A toy helicopter needs a small horizontal tail surface, mostly for looks, fitted by hand without tools at the end of assembly.

It sits on a round, level boom 2.4 mm in diameter. The datum is the axis of a 1.2 mm peg that rises from the boom to 2.2 mm above the boom's centre line. Two ears under the boom end 5.4 mm ahead of the peg, and the upright fin starts 20 mm behind it. Nothing limits it sideways inside 60 mm of span.

It must stay level and stay on in a 1 m fall, yet every tenth of a gram here, 82 mm behind the mast, upsets the balance. The moulder cannot go below 0.7 mm of wall. Yearly need: 500,000.

A clip moulded into the surface saves a screw and glue. PP suits it, since the clip must open and close again without cracking.

The saddle is 7 mm long, with a 2.42 mm bore that wraps 0.85 mm past the boom's middle. That leaves a mouth of 1.72 mm, so each lip gives about 0.34 mm as it passes the 2.4 mm boom. The lips are 0.7 mm thick at the bore's widest point. The saddle begins 4 mm ahead of the peg and so clears the ears.

A clip alone could turn on a round boom. The peg enters a 1.32 mm hole and holds the surface level and in place along the boom.

The plate is 0.9 mm thick and just under 32 mm across, swept back, and droops 6° to each side. The saddle's bore needs a slide along the boom; the rest opens straight up and down.

CAD program (CadQuery, mm):

```python
"""Tailplane."""

import math
import cadquery as cq

THIN_WALL = 0.71
PLAY = 0.12
BOOM_D = 2.4
TAILPLANE_T = 0.9
TAILPLANE_DROOP = 6
TAILPLANE_PEG_D = 1.2
SADDLE_X = -0.5
SADDLE_L = 7
SADDLE_WRAP = 0.85
TAILPLANE_HALF = [(-7.6, 0, 0.8), (0.2, 15.9, 1.6), (7.2, 15.9, 1.2), (4, 0, 1)]


def tan(degrees):
    return math.tan(math.radians(degrees))


def tailplane_under(height):
    """All that lies under the tailplane's drooping surface, whose ridge is at that height over the boom's axis."""
    span = 30
    ridge = [(0, height), (span, height - span * tan(TAILPLANE_DROOP)), (span, -span), (-span, -span), (-span, height - span * tan(TAILPLANE_DROOP))]
    return cq.Workplane("YZ").polyline(ridge).close().extrude(span, both=True)


def saddle_bore():
    return cq.Workplane("YZ").circle((BOOM_D + 0.02) / 2).extrude(20, both=True)


under = BOOM_D / 2
corners = TAILPLANE_HALF + [(x, -y, r) for x, y, r in TAILPLANE_HALF[-2:0:-1]]
tailplane = cq.Workplane("XY", origin=(0, 0, -5)).polyline([(x, y) for x, y, r in corners]).close().extrude(10)
for x, y, radius in corners:
    tailplane = tailplane.edges("|Z").edges(cq.selectors.NearestToPointSelector((x, y, 0))).fillet(radius)
tailplane = tailplane.intersect(tailplane_under(under + TAILPLANE_T)).cut(tailplane_under(under))

# the saddle clips round the boom, past its middle
saddle = cq.Workplane("XY", origin=(SADDLE_X, 0, -SADDLE_WRAP)).box(
    SADDLE_L, BOOM_D + 2 * THIN_WALL, SADDLE_WRAP + under + TAILPLANE_T / 2, centered=(True, True, False)
)
peg_hole = cq.Workplane("XY").circle((TAILPLANE_PEG_D + PLAY) / 2).extrude(5, both=True)  # the peg keeps it level

result = tailplane.union(saddle).cut(saddle_bore()).cut(peg_hole)
```
